- Right-hand rail, seen from the front, that carries one side of a removable cargo box under a drone.
- Datum: the rail's inner face, at mid-length of the seated box and 5 mm above the bar that the rail stands on. x outward, y to the rear, z up.
- Runner: aluminium, 1.52 mm thick, 290 mm long, reaching x = 6 and lying from z = -1.2 to 0.3. It enters from the front and must stop with its rear end at y = 145. Its outer edge tapers to x = 1.5 over the last 18 mm at the rear, and has a notch 5 mm wide for the plunger's 4 mm pin.
- Hands offer it up to 8 mm high or 2 mm low. A runner higher still must not slide over the top.
- Indexing plunger at y = -60: M6 thread, pin tip 15 mm ahead of its hexagon. Seated, the tip must be at x = 2.
- Two M3 rubber mounts below, at x = 12, y = ±149, under a bar whose top is at z = -5.
- Box fittings pass over the front at z = 15.5 and may sink 1.3 mm.
- Load: 25 N down, 50 N lengthwise on the plunger. Rain, grit. 60 a year.

The runner slides here at every delivery, often with grit on it, so the rail is nylon, which runs on aluminium without grease. Sixty a year suits milling from PA6 plate.

The groove is 2.4 mm high and 6.5 mm deep: 0.9 mm of play over the runner and 0.5 mm beyond its edge. It ends in an upright wall at y = 145, which stops the runner. A plain round end is no firm stop: the rounding starts level with the floor, so a push can drive the runner up it and 0.9 mm too far, while the pin has only 0.5 mm to spare in its notch and may not drop in. So the 2.4 mm cutter's centre stops at y = 143.8 and runs 1.2 mm down and 1.2 mm up there. Down alone is not enough: a runner lifted by its play then meets the rounding above, and stops up to 1.2 mm short. In front, a 12 mm landing lets a person rest the runner before pushing. A 20 mm funnel then leads it in, opening 8.5 mm upward and dropping 2.5 mm by the front end. The funnel's horn and a second block at the plunger rise to z = 11.5 and stop a runner that comes in up to 12.7 mm high. That leaves 4 mm under the box's fittings, enough for the 1.3 mm sink, but too little to raise the blocks much. A runner held higher slides over both, and with these blocks alone it lies on top, unlocked. So a tail stop stands at y = 104, behind the last of the box's low fittings, which ends at y = 99. It rises to z = 23 and stops a runner up to 24.2 mm high, three times as high as hands offer it, with the box 41 mm short of home. It makes the rail 28 mm high, which takes 30 mm plate where the blocks alone need 20 mm. A box carried higher still all the way passes the stop too, and lies on it, askew and unlocked. So the loading instructions must say: before each flight, see that both runners lie in their grooves, then pull the box forward; only a locked one stays. The pull alone is not enough: the left rail has no plunger, so a box that leans, with its left runner on top, can still lock here. The left rail's designer is therefore asked for the same tail stop, 18 mm high at y = 104, which keeps such a box from home up to the same 24.2 mm. The two stops also need each other: with both runners on top, a box can shift sideways past one of them.

The plunger sets the width: a tip at x = 2 and 15 mm of reach put its seat at 17 mm, with 10.5 mm of thread in the nylon. The mounting ends are also 17 mm wide. Between them the rail narrows to 10 mm, which leaves 3.5 mm behind the groove.

CAD program (build123d, mm):

```python
"""Guide."""

import math
from build123d import *

M3_CLEAR = 3.4
BAR_Y = 149
GUIDE_W = 17
GUIDE_WAIST = 10
GUIDE_H = 10
GUIDE_L = 312
GUIDE_SCREW = 12
GUIDE_END = 14
GUIDE_RAMP = 12
MOUTH_L, LANDING_L, MOUTH_DROP, MOUTH_RISE, BLOCK_H = 20, 12, 2.5, 8.5, 6.5  # a funnel with a landing before it; its horn and a second block stop a runner that comes in up to 12.7 high
PLUNGER_THREAD = 6
GROOVE_W = 2.4
GROOVE_DEPTH = 6.5
RUNNER_L = 290
BOX_LOCK_Y = -60
TAIL_STOP = (104, 14, 18)  # from, length, height: behind the box's low fittings, it stops a runner that lies on top
X = Vector(1, 0, 0)
Z = Vector(0, 0, 1)
FROM_BASE = (Align.CENTER, Align.CENTER, Align.MIN)


def facing(at, way):
    """A place whose z axis points along way."""
    return Plane(Vector(at), z_dir=Vector(way)).location


def hole(at, along, d, depth):
    with Locations(facing(at, along)):
        Cylinder(d / 2, depth, align=FROM_BASE, mode=Mode.SUBTRACT)


def outline(points, plane=Plane.XY):
    with BuildSketch(plane) as sketch:
        with BuildLine():
            Polyline(points, close=True)
        make_face()
    return sketch.sketch


def near(sketch, points):
    return [v for v in sketch.vertices() if any(math.hypot(v.X - x, v.Y - y) < 0.01 for x, y in points)]


GUIDE_FRONT = -GUIDE_L / 2 - MOUTH_L - LANDING_L
GUIDE_BLOCKS = [(GUIDE_FRONT + LANDING_L, -GUIDE_L / 2), (BOX_LOCK_Y - GUIDE_END / 2, BOX_LOCK_Y + GUIDE_END / 2)]  # from and to, along y


def guide_mouth():
    """The funnel and the room over the landing, as (y, z) points that run on past the guide's end."""
    throat, lip, horn, gap = -GUIDE_L / 2, GUIDE_FRONT - GUIDE_H, GUIDE_FRONT + LANDING_L, GROOVE_W / 2
    drop = MOUTH_DROP * (throat - lip) / (throat - GUIDE_FRONT)
    return [(throat, -gap), (throat, gap), (horn - LANDING_L, gap + MOUTH_RISE * (1 + LANDING_L / MOUTH_L)), (lip, gap + MOUTH_RISE * (1 + LANDING_L / MOUTH_L)), (lip, -gap - drop)]


def guide():
    """The right one, without the plunger's thread. Origin in the mouth of its groove, under the middle of the box."""
    half = GUIDE_L / 2
    with BuildPart() as rail:
        with BuildSketch(Plane.XY.offset(-GUIDE_H / 2)) as sketch:
            waists = [(GUIDE_END - half, BOX_LOCK_Y - GUIDE_END / 2), (BOX_LOCK_Y + GUIDE_END / 2, half - GUIDE_END)]
            edge = [p for a, b in waists for p in ((GUIDE_W, a), (GUIDE_WAIST, a + GUIDE_RAMP), (GUIDE_WAIST, b - GUIDE_RAMP), (GUIDE_W, b))]
            Polygon((0, GUIDE_FRONT), (GUIDE_WAIST, GUIDE_FRONT), (GUIDE_W, -half), *edge, (GUIDE_W, half), (0, half), align=None)
            fillet(near(sketch, [p for p in edge if p[0] == GUIDE_WAIST]), 8)
            fillet(near(sketch, [(GUIDE_W, half)]), 4)
        extrude(amount=GUIDE_H + BLOCK_H)
        ends = [GUIDE_FRONT, *(y for block in GUIDE_BLOCKS for y in block), half]
        for a, b in zip(ends[::2], ends[1::2]):
            with Locations((0, a, GUIDE_H / 2)):
                Box(GUIDE_W, b - a, BLOCK_H, align=Align.MIN, mode=Mode.SUBTRACT)
        with Locations((0, TAIL_STOP[0], GUIDE_H / 2)):
            Box(GUIDE_WAIST, *TAIL_STOP[1:], align=Align.MIN)
        with BuildSketch(Plane.YZ):
            with Locations((RUNNER_L / 2 - GROOVE_W - half, 0)):
                SlotCenterToCenter(GUIDE_L, GROOVE_W)
            with Locations((RUNNER_L / 2 - GROOVE_W / 2, 0)):  # the cutter runs down and up here, and leaves an upright wall for the runner
                SlotCenterToCenter(GROOVE_W, GROOVE_W, 90)
            add(outline(guide_mouth()))
        extrude(amount=GROOVE_DEPTH, mode=Mode.SUBTRACT)
        for y in (-BAR_Y, BAR_Y):
            hole((GUIDE_SCREW, y, -GUIDE_H / 2), Z, M3_CLEAR, GUIDE_H)
    return rail.part


with BuildPart() as rail:
    add(guide())
    hole((0, BOX_LOCK_Y, 0), X, PLUNGER_THREAD, GUIDE_W)

result = rail.part
```
